- A bracket that stands out from a tracked vehicle's side rail and holds the upper ends of two suspension dampers, one ahead of it and one behind.
- Datum: the rail's outer face, and the bracket's own middle.
- Damper bolts lie 68 ahead of and 68 behind the middle, 3 above it, parallel to the bracket.
- Each bolt sits in two clevis plates, 5 thick and 28 high, which reach 28 from the bolt to the bracket. They lie 79 to 84 and 104 to 109 from the rail.
- Front damper: 3.4 kN, which pushes 3.1 back and 1.3 up. Rear damper: 1.8 kN up. Both act 94 from the rail.
- Mud, water and heat. 400 a year.

This is a short cantilever loaded in two directions, so a closed section suits it. The clevis plates leave 136 − 2 × 28 = 80 between them, and 80 x 40 x 4 hollow section in S235 is a stock size. It needs one saw cut at each end and no bending, and it welds readily.

At the rail the dampers bend it with 3.1 × 94 = 291 N m sideways and 3.1 × 94 = 291 N m upward. That makes at most 18 + 27 = 45 MPa in the corner, against 235, which leaves room for knocks on the bump stops.

The length of 119 carries the section 10 mm past the outer plate, enough for a weld on both its sides. One blemish: the plates sit 3 mm high, so their top 5 mm run over the rounded corner and the weld must bridge up to 1.8 mm.

CAD program (build123d, mm):

```python
"""Front seat."""

import math
from build123d import *

STUB_L = 119
STUB_H = 40
STUB_WALL = 4
STUB_WIDE = 80


def path(corners, closed=False):
    """A wire through (point, size) pairs; a corner is rounded to a positive size and chamfered by a negative one."""
    runs = []
    for k, (point, size) in enumerate(corners):
        here = Vector(point)
        if not size:
            runs.append((here, None, here))
            continue
        back, ahead = ((Vector(corners[i % len(corners)][0]) - here).normalized() for i in (k - 1, k + 1))
        half = math.radians(back.get_angle(ahead)) / 2
        reach = size / math.tan(half) if size > 0 else -size
        crown = here + (back + ahead).normalized() * (size / math.sin(half) - size)
        runs.append((here + back * reach, crown if size > 0 else None, here + ahead * reach))
    edges = []
    for k, (start, crown, end) in enumerate(runs):
        if crown is not None:
            edges.append(Edge.make_three_point_arc(start, crown, end))
        elif (end - start).length > 1e-6:
            edges.append(Edge.make_line(start, end))
        following = runs[(k + 1) % len(runs)][0]
        if (closed or k + 1 < len(runs)) and (following - end).length > 1e-6:
            edges.append(Edge.make_line(end, following))
    return Wire(edges)


def outline(points):
    """A face that looks up, through corners (x, y) or (x, y, size)."""
    face = Face(path([(p[:2], p[2] if len(p) > 2 else 0) for p in points], closed=True))
    return face if face.normal_at().Z > 0 else -face


def box_tube(width, height, wall):
    """The section of a cold-formed hollow section, EN 10219."""
    def rounded(w, h, r):
        return outline([(-w / 2, -h / 2, r), (w / 2, -h / 2, r), (w / 2, h / 2, r), (-w / 2, h / 2, r)])
    return Face(rounded(width, height, 2 * wall).outer_wire(), [rounded(width - 2 * wall, height - 2 * wall, wall).outer_wire()])


width = STUB_WIDE

with BuildPart() as tube:
    extrude(box_tube(width, STUB_H, STUB_WALL), STUB_L)

result = tube.part
```
